- Swing arm for the left drive wheel of a floor robot; it also holds the wheel's gears and motor.
- Datum: pivot axis, with x aft, y up, z outboard from the motor's face.
- Motor: 24.4 mm across, 30.8 long, running inboard from z 0; boss 6.4, two M3 threads at y ±8.5.
- Inboard pivot bearing: bore 28.1, z −23.3 to −21.3. A lid with the outboard pivot closes the case at z 13.4.
- Gears turn on 2 mm pins at x 14.5 and 29.5, with tip radii 11.8 and 12.3, starting at z 1.8 and 5.
- Axle at x 49.8, in a bush 8 × 12 × 8 at z ±4; its gear has a tip radius of 16.6.
- Tyre: 64 across, z −1 to −20. Its hub is hollow toward the case, 52 across; in the hollow, ribs begin at z −7 and a boss 12 across at z −5.6.
- A spring pulls aft with 10 N at y 26.5, z 11.8. The arm swings 22° down; there its horn stops against the housing's roof, 21 mm above the pivot, after tripping a switch at 19°.
- Dust and hair; 30,000 a year.

One ABS moulding does the work of arm, gearbox and motor mount, so the gear centres don't depend on assembly. The core forms the gear room, the cavity the outside and the motor's sleeve.

The sleeve surrounds the motor and ends in a journal of 27.8 mm, so the motor itself lies in the pivot. It passes 3 mm ahead of the tyre, and the first pin's boss on its side 1.2 mm. Walls of 1.6 mm follow the gears with at least 0.2 mm to spare.

The bush sits on six crush ribs against a shoulder, since a plain press fit would depend on the bore's exact size. The pins press into holes of 1.97 mm, and the second one stands in a raised post for a longer grip.

A horn 3.2 mm thick takes the spring. A web supports it up to about y 19, which leaves a lever of 7.7 mm: 77 N mm on a blade 13.4 mm deep is about 4 MPa, low enough for a constant load on ABS. Three bosses take the lid's screws.

The part in CadQuery (millimetres):

```python
"""Left gear case."""

import math
import cadquery as cq

DRAFT = 0.6
BLEND = 0.5  # radius of inside corners, in walls
SMALL_PILOT = 1.7
SMALL_BOSS = 4.6
WHEEL_W = 19
TRACK = 208
PINION_TEETH = 12
PIN_SEAT = 1.97
FINE, COARSE = 0.5, 0.7  # modules
FIRST_TEETH, SECOND_TEETH, AXLE_TEETH = 46, 48, 46
FIRST_X = FINE * (PINION_TEETH + FIRST_TEETH) / 2
SECOND_X = FIRST_X + FINE * (PINION_TEETH + SECOND_TEETH) / 2
ARM_L = SECOND_X + COARSE * (PINION_TEETH + AXLE_TEETH) / 2
GEAR_PINS = [(FIRST_X, -2), (SECOND_X, -1)]
ARM_Y = TRACK / 2 + WHEEL_W / 2 + 1
CASE_WALL, CASE_H, CASE_NOSE_R, CASE_WAIST_R, CASE_END_R = 1.6, 13.4, 13.7, 15, 19.2
ARM_SCREWS = [(-10.5, 0), (35, 15), (35, -15)]
SLEEVE_R = 15
JOURNAL_R = 13.9
HORN_T, HORN_H, HORN_EYE_D = 3.2, 26.5, 5.6
WELL_Y = 93.2


def polar(r, angle, centre=(0, 0)):
    return centre[0] + r * math.cos(math.radians(angle)), centre[1] + r * math.sin(math.radians(angle))


def waist(by=0):
    """The corners of the arm between its round ends, given anticlockwise."""
    a = math.degrees(math.acos((CASE_NOSE_R - CASE_WAIST_R) / ARM_L))
    nose, end = CASE_NOSE_R + by, CASE_WAIST_R + by
    return [polar(nose, -a), polar(end, -a, (ARM_L, 0)), polar(end, a, (ARM_L, 0)), polar(nose, a)]


def level(z):
    return cq.Workplane("XY", origin=(0, 0, z))


def rise(d, centres, z0, z1, lean=DRAFT):
    """Round bosses or cores from z0 to z1; they narrow on the way by the draft."""
    h = abs(z1 - z0)
    cone = cq.Solid.makeCone(
        d / 2, d / 2 - h * math.tan(math.radians(lean)), h, cq.Vector(0, 0, z0), cq.Vector(0, 0, z1 - z0)
    )
    return cq.Workplane("XY").pushPoints(centres).eachpoint(lambda loc: cone.moved(loc))


def bore(d, centres, z0, z1):
    return level(z0).pushPoints(centres).circle(d / 2).extrude(z1 - z0)


r = BLEND * CASE_WALL

# the arm's flanks run from the nose into the screw bosses, which meet the round end
(x1, y1), (x0, y0) = waist()[2:]
screw_x = ARM_SCREWS[1][0]
screw_y = y0 + (y1 - y0) * (screw_x - x0) / (x1 - x0)
arm = [(x0, -y0), (screw_x, -screw_y), (ARM_L, 0), (screw_x, screw_y), (x0, y0)]

# the arm, with the horn for spring and switch
case = (
    level(CASE_H).polyline(arm).close().extrude(-CASE_H, taper=DRAFT)
    .union(rise(2 * CASE_END_R, [(ARM_L, 0)], CASE_H, 0))
    .union(rise(2 * SLEEVE_R, [(0, 0)], CASE_H, 0))
    .union(rise(SMALL_BOSS + 0.6, ARM_SCREWS[1:], CASE_H, 0))
    .union(level(CASE_H).center(0, HORN_H / 2).rect(HORN_T, HORN_H).extrude(-CASE_H, taper=DRAFT))
)

# its eye, and a web under the spring's pull
case = case.union(bore(HORN_EYE_D, [(0, HORN_H)], CASE_H, CASE_H - HORN_T)).union(
    level(CASE_H)
    .polyline([(-11, 9), (16, 12), (HORN_T / 2, 20.5), (-HORN_T / 2, 18.8)])
    .close()
    .extrude(-HORN_T)
)

# the sleeve round the motor
sleeve = [
    (0, CASE_WALL),
    (SLEEVE_R - 0.5, CASE_WALL),
    (SLEEVE_R - 0.2, 0),
    (SLEEVE_R - 0.45, WELL_Y - ARM_Y + 0.3),
    (JOURNAL_R, WELL_Y - ARM_Y + 0.3),
    (JOURNAL_R - 0.06, WELL_Y - ARM_Y - 2.4),
    (12.6, WELL_Y - ARM_Y - 2.4),
    (12.3, 0),
    (0, 0),
]
section = (
    cq.Sketch()
    .polygon(sleeve + sleeve[:1])
    .vertices(cq.selectors.NearestToPointSelector((12.3, 0, 0)))
    .fillet(r)
    .reset()
)
case = case.union(cq.Workplane("XZ").placeSketch(section).revolve(360, (0, 0, 0), (0, 1, 0)))

# the room for the gears, round the screw bosses
flanks = waist(-CASE_WALL)
room = (
    cq.Sketch()
    .polygon(flanks + flanks[:1])
    .push([(ARM_L, 0)])
    .circle(CASE_END_R - CASE_WALL)
    .reset()
    .push([(0, 0)])
    .circle(SLEEVE_R - CASE_WALL)
    .reset()
    .clean()
    .push(ARM_SCREWS[1:])
    .circle(SMALL_BOSS / 2, mode="s")
    .reset()
    .push([(ARM_SCREWS[0][0] - 2, 0)])
    .slot(4, SMALL_BOSS, mode="s")
    .reset()
    .vertices()
    .filter(lambda v: v.Center().x < -12 or abs(v.Center().y) > 5)
    .fillet(1.2)
    .reset()
)
case = case.cut(
    level(CASE_H).placeSketch(room).extrude(CASE_WALL - CASE_H, taper=DRAFT).faces("<Z").edges().fillet(r)
)

# the housing of the axle bush
case = case.union(
    cq.Workplane("XZ", origin=(ARM_L, 0, 0))
    .polyline([(0, -5.2), (7.7, -5.2), (7.8, 0.8), (7.7, 4), (0, 4)])
    .close()
    .revolve(360, (0, 0, 0), (0, 1, 0))
)
case = case.edges(cq.selectors.BoxSelector((ARM_L - 1, -1, -0.5), (ARM_L + 1, 1, 2))).fillet(r)

# the gear pins' bosses
case = case.union(rise(4.7, [(SECOND_X, 0)], 1, 4.8, lean=1.5))
case = case.edges(
    cq.selectors.BoxSelector((SECOND_X - 1, -1, CASE_WALL - 0.1), (SECOND_X + 1, 1, CASE_WALL + 0.1))
).fillet(r)
for x, foot in GEAR_PINS:
    case = case.union(rise(4.2, [(x, 0)], 0.5, foot - 1.2, lean=1.5))

case = case.cut(bore(9.2, [(ARM_L, 0)], -6, 5))

# sintered bush 8 x 12 x 8, gripped by six straight crush ribs in a drafted bore
grooves = (
    cq.Sketch()
    .circle((12 + 0.5) / 2)
    .rect(24, 1, mode="s")
    .rect(24, 1, 60, mode="s")
    .rect(24, 1, 120, mode="s")
)
case = case.cut(cq.Workplane("XY", origin=(ARM_L, 0, 4)).placeSketch(grooves).extrude(-8, taper=DRAFT))
case = case.cut(bore(12 - 0.08, [(ARM_L, 0)], 4, -4))

case = case.cut(bore(6.5, [(0, 0)], -1, 2))
case = case.cut(bore(3.2, [(0, -8.5), (0, 8.5)], -1, 2))
for x, foot in GEAR_PINS:
    case = case.cut(bore(PIN_SEAT, [(x, 0)], foot, 5))
case = case.cut(rise(2.15, [(SECOND_X, 0)], 4.8, 3.4, lean=3))  # lead-in
case = case.cut(rise(SMALL_PILOT, ARM_SCREWS, CASE_H, CASE_H - 8))
case = case.cut(bore(2, [(0, HORN_H)], CASE_H - HORN_T, CASE_H))

result = case
```
